One person carries a 14.8 kg laboratory vacuum pump between splashed benches with one hand, a lift of 145 N, and 1,500 pumps a year need something to hold. The datum is the midpoint between two M5 screws, 78 mm to either side, on the plane of two flat metal seats that each run from 20 mm ahead of the screw to 10 mm behind it and, across the pump, from 60.5 mm to 88 mm from the middle. The heavy motor lies behind the screws, under a terminal box 78 mm wide that begins 19 mm behind them and rises 41 mm above the seats, and the shelf leaves 151 mm of height above the seats.

The hand should pull near the motor's weight, but the only seats are in front of the terminal box. So the legs lean back 23° and carry the grip 46 mm behind the screws and 109 mm up. That leaves 58 mm for the fingers above the box, and 122 mm between the legs.

The lean tries to tip the feet forward. Each foot therefore has a toe reaching 16 mm ahead of its screw: the two screws together carry 145 × (46 + 16)/16 = 560 N. With an 8 mm toe it would be 145 × 54/8 = 980 N. The foot is 5 mm thick and flat under the screw's washer.

Glass-filled PA6 is stiff enough for a moulded bow, and moulding makes grip, legs and feet in one piece. A solid grip 18.5 mm thick would cool slowly and sink, so grip and legs are cored from the rear to walls of about 3 mm. Ribs between the six grip pockets tie its top to its underside.

CAD program (FreeCAD, mm):

```python
"""Handle."""

import math
import FreeCAD as App
import Part
from FreeCAD import Vector

DRAFT = 1
CLEAR = {3: 3.4, 4: 4.5, 5: 5.5, 6: 6.6}
HANDLE_LEAN = 23
HANDLE_L = 118
HANDLE_W = 140
GRIP_D, LEG_T, LUG_H, LUG_Y, LUG_END = 19, 9, 5, 78, 86
TOE, HEEL, LUG_SEAT = 16, 10, 7  # the toe takes the moment of the leaning legs
LEG_Y = (HANDLE_W - LEG_T) / 2
COS, SIN = math.cos(math.radians(HANDLE_LEAN)), math.sin(math.radians(HANDLE_LEAN))
LEANING = App.Placement(Vector(0, 0, 0), App.Rotation(Vector(0, 1, 0), Vector(SIN, 0, COS), Vector(COS, 0, -SIN)))
REARWARD = App.Rotation(Vector(0, 1, 0), Vector(0, 0, 1), Vector(1, 0, 0))
GRIP = LEANING.multVec(Vector(0, HANDLE_L, 0))
X, Y, Z = Vector(1, 0, 0), Vector(0, 1, 0), Vector(0, 0, 1)


def slot_wire(y, r, z):
    """Slot along y, with its end centres at -y and y."""
    return Part.Wire([
        Part.makeLine(Vector(r, -y, z), Vector(r, y, z)),
        Part.makeCircle(r, Vector(0, y, z), Z, 0, 180),
        Part.makeLine(Vector(-r, y, z), Vector(-r, -y, z)),
        Part.makeCircle(r, Vector(0, -y, z), Z, 180, 360),
    ])


def rounded_wire(x, y, r, z):
    """Rounded rectangle, with its corner centres at +-x, +-y."""
    return Part.Wire([
        Part.makeLine(Vector(x + r, -y, z), Vector(x + r, y, z)),
        Part.makeCircle(r, Vector(x, y, z), Z, 0, 90),
        Part.makeLine(Vector(x, y + r, z), Vector(-x, y + r, z)),
        Part.makeCircle(r, Vector(-x, y, z), Z, 90, 180),
        Part.makeLine(Vector(-x - r, y, z), Vector(-x - r, -y, z)),
        Part.makeCircle(r, Vector(-x, -y, z), Z, 180, 270),
        Part.makeLine(Vector(-x, -y - r, z), Vector(x, -y - r, z)),
        Part.makeCircle(r, Vector(x, -y, z), Z, 270, 360),
    ])


def drafted_slot(length, width, depth):
    """Slot of this overall length, narrowing downwards from z = 0."""
    y, r = (length - width) / 2, width / 2
    bottom = slot_wire(y, r - depth * math.tan(math.radians(DRAFT)), -depth)
    return Part.makeLoft([bottom, slot_wire(y, r, 0)], True, True)


def handle_pockets():
    """Legs and grip are cored out from the rear."""
    r = GRIP_D / 2
    leg = drafted_slot(HANDLE_L + 2 + 3.6, 3.6, GRIP_D - 2)
    place = LEANING * App.Placement(Vector(LEG_Y, HANDLE_L / 2 - 2, r + 1), App.Rotation())
    leg = leg.transformed(place.toMatrix())
    above = Part.makeBox(200, 200, 200, Vector(-100, -100, 2.5)).rotated(Vector(0, 0, 0), Y, DRAFT)
    leg = leg.common(above)

    end = drafted_slot(12, 4.2, GRIP_D - 2.5)
    end = end.transformed(App.Placement(Vector(GRIP.x + r + 1, LEG_Y, GRIP.z), REARWARD).toMatrix())

    depth = GRIP_D - 2.5
    bottom = rounded_wire(18 / 2 - 4, 12 / 2 - 4, 4 - depth * math.tan(math.radians(1.5)), -depth)
    pocket = Part.makeLoft([bottom, rounded_wire(18 / 2 - 4, 12 / 2 - 4, 4, 0)], True, True)
    pocket = pocket.makeFillet(3, [e for e in pocket.Edges if e.CenterOfMass.z < 0.1 - depth])
    row = [
        pocket.transformed(App.Placement(Vector(GRIP.x + r + 1, (k + 0.5) * 20.5, GRIP.z), REARWARD).toMatrix())
        for k in range(3)
    ]
    pockets = leg.multiFuse([end] + row)
    return pockets.fuse(pockets.mirror(Vector(0, 0, 0), Y))


def sole_cores():
    """The screw hole of each foot."""
    cores = [Part.makeCone(CLEAR[5] / 2 + 0.15, CLEAR[5] / 2, LUG_H, Vector(0, y, 0)) for y in (LUG_Y, -LUG_Y)]
    return cores[0].fuse(cores[1])


def handle_foot():
    """Flat under the washer, and sloping to the toe."""
    inner = LEG_Y - LEG_T / 2 - 0.3
    points = [(-TOE, inner + 0.3), (0, inner), (HEEL, inner + 0.2), (HEEL, LUG_END - 0.2), (0, LUG_END), (-TOE, LUG_END - 0.3)]
    sole = Part.Face(Part.makePolygon([Vector(x, y, 0) for x, y in points + points[:1]]))
    foot = sole.extrude(Vector(0, 0, LUG_H))
    corners = [
        e for e in foot.Edges
        if e.BoundBox.ZLength > 1 and abs(e.CenterOfMass.x) > 1 and e.CenterOfMass.y > LUG_Y
    ]
    foot = foot.makeFillet(7, corners)
    points = [(-TOE, 0), (HEEL, 0), (HEEL, LUG_H - 0.5), (LUG_SEAT, LUG_H), (-LUG_SEAT, LUG_H), (-TOE, LUG_H - 1.5)]
    side = Part.Face(Part.makePolygon([Vector(x, 0, z) for x, z in points + points[:1]]))
    return foot.common(side.extrude(Vector(0, LUG_END, 0))).removeSplitter()


def handle_leg():
    """Lying flat: y up the leg, z to the rear."""
    r = GRIP_D / 2
    h = r + 1
    wide = LEG_T / 2
    slim = wide - h * math.tan(math.radians(DRAFT))
    points = [(-slim, -h), (slim, -h), (wide, 0), (slim, h), (-slim, h), (-wide, 0)]
    section = Part.Face(Part.makePolygon([Vector(LEG_Y + x, -GRIP_D, z) for x, z in points + points[:1]]))
    leg = section.extrude(Vector(0, HANDLE_L + 2 * GRIP_D, 0))

    low = -2 * GRIP_D
    side = Part.Face(Part.Wire([
        Part.makeLine(Vector(0, low, -r), Vector(0, HANDLE_L, -r)),
        Part.Arc(Vector(0, HANDLE_L, -r), Vector(0, HANDLE_L + r, 0), Vector(0, HANDLE_L, r)).toShape(),
        Part.makeLine(Vector(0, HANDLE_L, r), Vector(0, low, r)),
        Part.makeLine(Vector(0, low, r), Vector(0, low, -r)),
    ]))
    leg = leg.common(side.extrude(Vector(HANDLE_W, 0, 0))).removeSplitter()
    edges = [
        e for e in leg.Edges
        if abs(e.CenterOfMass.z) > 1 and e.CenterOfMass.y > 0 and e.BoundBox.XLength < 1
    ]
    return leg.makeFillet(1.5, edges)


leg = handle_leg().transformed(LEANING.toMatrix())
leg = leg.common(Part.makeBox(200, 200, 200, Vector(-100, 0, 0)))
side = leg.fuse(handle_foot())
grip = Part.makeCylinder(GRIP_D / 2 - 0.25, 2 * LEG_Y, Vector(GRIP.x, -LEG_Y, GRIP.z), Y)
handle = grip.multiFuse([side, side.mirror(Vector(0, 0, 0), Y)]).removeSplitter()
handle = handle.cut(handle_pockets()).cut(sole_cores())

result = handle.removeSplitter()
Part.show(result)
```
